- Cools the main board of a battery-powered device, in a vented plastic box without a fan.
- Datum: middle of its bay on the box's floor; x across, y along the box, z up.
- Above: a soft heat-conducting pad, 36 x 20 mm, centred. Its lower face must be held at z = 16.2 to be squeezed correctly against the board.
- Below: the flat floor, which takes the pad's push.
- Bay: low ribs at x = ±20.8, y = -11.5 and y = 11.7.
- Air: drifts along y, from slots in one end wall to slots in the other.
- Heat: up to about 1.7 W.
- 10,000 a year. Indoor use, and light enough not to matter in a hand-held toy.

With no fan, 1.7 W has to leave through surface area, and the air moves only along y. A comb with its fins along y suits both, and its section is constant, so it is a 6063 aluminium extrusion sawn to 21 mm and tumbled to take off the burrs.

The back is 39.6 mm wide and 1.6 mm thick, and covers the whole pad. Seven fins of 1.2 mm run down to the floor, so the comb is 16.2 mm high and props the pad at the right height with no other support. The 5.2 mm gaps between the fins are wide enough for slow air.

Fins and roots give about 49 cm², against 8 cm² for a flat plate of the same size. If all 1.7 W went this way at 10 W/m²·K, it would be some 35 °C warmer than the air around it, which is to be measured. It weighs about 10.5 g. The ribs leave about 1 mm all round, so it drops in and needs no fastener.

CAD program (build123d, mm):

```python
"""Heat spreader."""

from build123d import *

BOX_WALL = 2
BOX_PARTING = 21
BOARD_T = 1.6
SPREADER_L = 21
SPREADER_T = 1.6
FINS = 7
FIN_T = 1.2
FIN_PITCH = 6.4
THERMAL_GAP = 1.2
SPREADER_W, SPREADER_H = (FINS - 1) * FIN_PITCH + FIN_T, BOX_PARTING - BOARD_T - THERMAL_GAP - BOX_WALL


def spreader_section():
    """A comb, as (x, z): its back lies on the thermal pad, and its fins stand on the box's floor."""
    root, left = SPREADER_H - SPREADER_T, -SPREADER_W / 2
    fins = [point for k in range(FINS) for x in [left + k * FIN_PITCH] for point in ((x, root), (x, 0), (x + FIN_T, 0), (x + FIN_T, root))]
    return [*fins[1:-1], (-left, SPREADER_H), (left, SPREADER_H)]


with BuildPart() as comb:
    with BuildSketch(Plane.XZ):
        Polygon(*spreader_section(), align=None)
    extrude(amount=SPREADER_L / 2, both=True)

result = comb.part
```
